This is the dry housing for the electronics of an inspection vehicle, 300 a year. It works 100 m down in the sea, at 1.0 MPa. Measure from each end; the ends are 294 mm apart.

A flange closes each end, its lip seated on the end face. Its plug is 104.6 mm across for about 5 mm, then 102.85 mm to 20 mm deep. Two O-rings of 3 mm cord sit 10 and 15.5 mm in, in grooves 98.2 mm across. A 2 mm locking cord is fed in from below at 3 mm. Its half-groove in the flange is 2.4 wide and 1.1 deep. A 2.5 mm pin stands 2 mm out of the lip at 54.25 mm radius, 20° to the left of the bottom as seen from outside that end.

Inside, two shoes of 51 mm radius, 136 mm long and about 51 mm wide, press with up to 450 N and bring 95 W. An earth lead joins the bore at an M4 aluminium stud, welded on 25 mm from one end, at mid-height and to the right as seen from outside that end. The housing lowers into cradles that pass 115 mm.

Heat picks the material. Through 5 mm of acrylic, 95 W over the two shoes would need 170 K; through aluminium it needs 0.2 K. So it is drawn 6061-T6 tube, 112 × 102 mm, with its ends turned. The outside is anodised, and the bore between the seals stays bare for the shoes and the earth.

Each seal land is 103 mm across. The 3 mm cord has 2.4 mm of room there, a squeeze of 20 %. The first 5 mm opens to 104.8 mm, because the rings stand 104.2 mm across and must pass the cord groove without touching it. A short ramp then presses them in.

Hoop stress at the land is 1.0 × 112 / (2 × 4.5) = 12 MPa, and even a long tube of 5 mm wall buckles only at 2 × 69 000 / (1 − 0.33²) × (5 / 107)³ = 16 MPa, so depth does not set the wall. The cord groove does: it leaves 2.5 mm.

A 22 × 3 mm slot under each end takes the cord, and a 3 mm notch takes the pin.

CAD program (FreeCAD, mm):

```python
"""Pressure tube. z runs along its axis, with 0 at the middle of its length and the ends at 147 and -147; y is up.
The bore between the seal lands is left bare, for the heat shoes and the earth stud, which is not drawn."""

import math
import FreeCAD as App
import Part
from FreeCAD import Vector

TUBE_OD, TUBE_ID, TUBE_L = 112, 102, 294
SEAT_D, SEAT_L = 103, 21  # seal land in each end of the tube
MOUTH_D, MOUTH_L, RAMP_L = 104.8, 5, 2.5  # wider, so that the O-rings pass the cord's groove untouched
CORD_AT = 3
CORD_GROOVE_W = 2.4
CORD_GROOVE_H = 1.1
CORD_SLOT = (22, 3)  # under each end of the tube: the cord goes in here, and is drawn out by its tail
KEY_R = 54.25
KEY_ANGLE = 250
KEY_NOTCH = 3


def polar(r, degrees):
    return r * math.cos(math.radians(degrees)), r * math.sin(math.radians(degrees))


def half_section(*points):
    """A closed outline of (radius, z) for a revolve."""
    return Part.Face(Part.makePolygon([Vector(r, 0, z) for r, z in [*points, points[0]]]))


def slot(x, z, length, width, rotation=0):
    """A round-ended cutter centred on (x, z), from the tube's axis down through its wall."""
    a, r = (length - width) / 2, width / 2
    outline = Part.Wire([
        Part.LineSegment(Vector(-a, 0, -r), Vector(a, 0, -r)).toShape(),
        Part.Arc(Vector(a, 0, -r), Vector(a + r, 0, 0), Vector(a, 0, r)).toShape(),
        Part.LineSegment(Vector(a, 0, r), Vector(-a, 0, r)).toShape(),
        Part.Arc(Vector(-a, 0, r), Vector(-a - r, 0, 0), Vector(-a, 0, -r)).toShape(),
    ])
    face = Part.Face(outline)
    face.Placement = App.Placement(Vector(x, 0, z), App.Rotation(Vector(0, 1, 0), rotation))
    return face.extrude(Vector(0, -TUBE_OD, 0))


TUBE_LAND = [(d / 2, TUBE_L / 2 - depth) for d, depth in ((MOUTH_D + 0.6, 0), (MOUTH_D, 0.8), (MOUTH_D, MOUTH_L), (SEAT_D, MOUTH_L + RAMP_L), (SEAT_D, SEAT_L), (TUBE_ID, SEAT_L + 1))]  # mouth, ramp, seal land, run-out
CORD_GROOVE = [TUBE_L / 2 - CORD_AT + s * CORD_GROOVE_W / 2 for s in (1, -1)]
KEY_AT = polar(KEY_R, KEY_ANGLE)

end, r = TUBE_L / 2, MOUTH_D / 2
land = [*TUBE_LAND[:2], (r, CORD_GROOVE[0]), (r + CORD_GROOVE_H, CORD_GROOVE[0]), (r + CORD_GROOVE_H, CORD_GROOVE[1]), (r, CORD_GROOVE[1]), *TUBE_LAND[2:]]
section = half_section((TUBE_OD / 2, -end), (TUBE_OD / 2, end), *land, *[(r, -z) for r, z in reversed(land)])
tube = section.revolve(Vector(0, 0, 0), Vector(0, 0, 1), 360)
for s in (1, -1):
    tube = tube.cut(slot(0, s * (end - CORD_AT), *CORD_SLOT))
    tube = tube.cut(slot(s * KEY_AT[0], s * end, 2 * KEY_NOTCH, KEY_NOTCH, rotation=90))

result = tube.removeSplitter()
Part.show(result)
```
